- Window in a television's front for the remote control's infrared light. It should look dark and hide what lies behind.
- Datum: the window's axis, at the seat plane inside the cabinet.
- Cabinet: a round hole, 9.6 mm at the plane and 9.4 mm at the front surface, which lies 6.5 mm forward. The seat round it is 13 mm across.
- Behind: a circuit board with its face 10 mm back, fitted last. The infrared receiver stands on it, on the axis. Leave 10 mm of width free for it.
- The window should be flush with the front and must not fall in when a finger presses it.
- Quantity: 200,000 a year.

Acrylic dyed to pass infrared looks nearly black and still lets the remote's signal through. The piece is injection moulded.

A 9 mm plug fills the hole with 0.3 mm of play all round and ends flush with the front on its axis. The front is bowed and slopes by 3° here, so the plug's square end stands about 0.25 mm proud at the edge toward the television's side, and lies as much below the front at the opposite edge. So the window as drawn is not flush: its end must be shaped to the front's bow, 2000 mm in radius. It will then be flush only one way up, which an arrow moulded on the back of the flange must show. Solid, it would be 8.5 mm thick with its flange, which invites sinks and costs signal. A 6 mm bore from behind leaves a 1.5 mm window and 1.5 mm walls, close to the 2 mm flange.

The 18 x 13 mm flange stops on the seat, so the plug cannot come out forwards. Two legs reach back 10 mm to the board and stop it from being pushed in. They stand 11 mm apart, one on each side of the receiver. Once the board is screwed down, the filter is held without a fastener.

Parting line and gate are at the flange, away from the window.

The model, in CadQuery:

```python
"""Sensor filter, in the television's coordinates: the brief's datum lies at (110, 12, 34), and the front faces -Y."""

from math import sqrt
import cadquery as cq

FACE_R = 2000  # front and screen are bowed in plan
DRAFT = 0.7
FIELD_DEPTH = 2.5
KEY_Z = 34
SENSOR_X, SENSOR_D = 110, 9
SEAT_Y, KEY_BOARD_Y = 12, 22  # seat plane, and face of the circuit board
BAR_T = 2


def sag(x):
    """How far the bowed front falls back at x."""
    return FACE_R - sqrt(FACE_R**2 - x**2)


def face_y(x):
    return sag(x) + FIELD_DEPTH


place, length = (SENSOR_X, SEAT_Y, KEY_Z), SEAT_Y - face_y(SENSOR_X)

bar = cq.Workplane("XZ", origin=place).slot2D(SENSOR_D + 9, SENSOR_D + 4).extrude(-BAR_T)
pin = cq.Workplane("XZ", origin=place).circle(SENSOR_D / 2).extrude(length, taper=DRAFT)
bore = (
    cq.Workplane("XZ", origin=(SENSOR_X, SEAT_Y + BAR_T, KEY_Z))
    .circle((SENSOR_D - 3) / 2)
    .extrude(length + BAR_T - 1.5, taper=DRAFT)
)
ribs = (
    cq.Workplane("ZX", origin=place)
    .pushPoints([(0, s * (SENSOR_D / 2 + 2)) for s in (-1, 1)])
    .rect(4, BAR_T)
    .extrude(KEY_BOARD_Y - SEAT_Y, taper=DRAFT)
)  # bear on the board

result = bar.union(pin).cut(bore).union(ribs)
```
